Valves and drive of a wafer dryer's upper chamber are serviced from behind, through an opening that needs a cover. The exhaust pipe stays connected to the plant's duct meanwhile, so the cover must not be threaded on it.

Heights are from the ground, widths from the middle, right positive as seen from the front, depths from the machine's front face.

- Hood sides: 222.3 to 235 mm out, rear edges 775.65 mm deep, with M5 threads 228.65 mm out, 1,141.75 and 1,479.25 mm up.
- The cover below ends at 1,080.25 mm, the one above begins at 1,540.75. Their outer faces are 780 mm deep.
- The exhaust pipe, 48.3 mm in diameter, passes the outer face at 13, 1,083.7 mm up, and falls rearward by 10 degrees. The cover below clears its lower half.

Lost heat and a little nitrogen must escape here. The cover bears only its own weight, and meets drops of dilute acid. 150 a year.

The seam to the cover below runs across the exhaust pipe, so each cover needs only half a hole. This one has an arc of 63.3 mm diameter in its lower edge. It clears the pipe by about 7 mm at the sides and 3 mm on top, and lets the cover come away with the duct in place.

A cover that bears only itself can be thin: 6.35 mm polypropylene, routed to 470 x 457.5 mm, about 1.2 kg. Acid does not mark it. It leaves 1.5 mm seams above and below.

Along both sides the inner face is cut back by 2 mm. The middle then drops between the hood's sides with 0.3 mm of play and holds the cover in line while its four screws go in, through 5.5 mm holes.

Heat and gas leave through 14 slots of 70 x 8 mm, together 76 cm², in two columns well above the pipe.

The model, in CadQuery:

```python
"""Upper cover: x to the right as seen from the machine's front, y up from the ground, z = 0 on the outer face (780 mm deep) and growing toward the front."""

import math
import cadquery as cq

WALL = 12.7
THIN = 6.35
WIDTH, KNEE, BAY, TILT = 470, 480, 540, 10
DEPTH = 780
INNER = WIDTH / 2 - WALL
SEAM = 1.5
DADO_PLAY = 0.3
COS, SIN = math.cos(math.radians(TILT)), math.sin(math.radians(TILT))
HOOD_REBATE = 2  # in the inner face, along both sides, for the hood's sides
COVER_SEAMS, COVER_SCREW_END = (290, 1540), 60  # the third seam parts at the exhaust, so no cover is threaded on a pipe
AXIS_X, AXIS_UP = 13, 262
DRAIN_Y = -182
STACK_HEAD = BAY + DRAIN_Y + 110
EXHAUST_D = 48.3


def pipe_height(up, y):
    """The height at which the exhaust pipe passes depth y; up is measured along the leaning front, from the lower chamber's axis to the pipe's centre line drawn on forward."""
    along = AXIS_UP + up
    return KNEE + along * COS - (y - along * SIN) * SIN / COS


exhaust_seam = round(pipe_height(STACK_HEAD, DEPTH)) - 3
bottom, top = exhaust_seam + SEAM / 2, COVER_SEAMS[1] - SEAM / 2
vents_from = 1200

sheet = (
    cq.Workplane("XY", origin=(0, (bottom + top) / 2, 0))
    .rect(WIDTH, top - bottom)
    .extrude(THIN - HOOD_REBATE)
)
tongue = (
    cq.Workplane("XY", origin=(0, (bottom + top) / 2, 0))
    .rect(2 * (INNER - DADO_PLAY), top - bottom)
    .extrude(THIN)
)

opening = cq.Workplane("XY").center(AXIS_X, exhaust_seam).circle((EXHAUST_D + 15) / 2).extrude(THIN)

vents = (
    cq.Workplane("XY")
    .pushPoints([(x, vents_from + 18 * k) for x in (-150, -60) for k in range(7)])
    .slot2D(70, 8)
    .extrude(THIN)
)

cover_screws = (
    cq.Workplane("XY")
    .pushPoints([
        (side * (INNER + WALL / 2), y)
        for y in (bottom + COVER_SCREW_END, top - COVER_SCREW_END)
        for side in (-1, 1)
    ])
    .circle(5.5 / 2)
    .extrude(THIN)
)

result = sheet.union(tongue).cut(opening).cut(vents).cut(cover_screws)
```
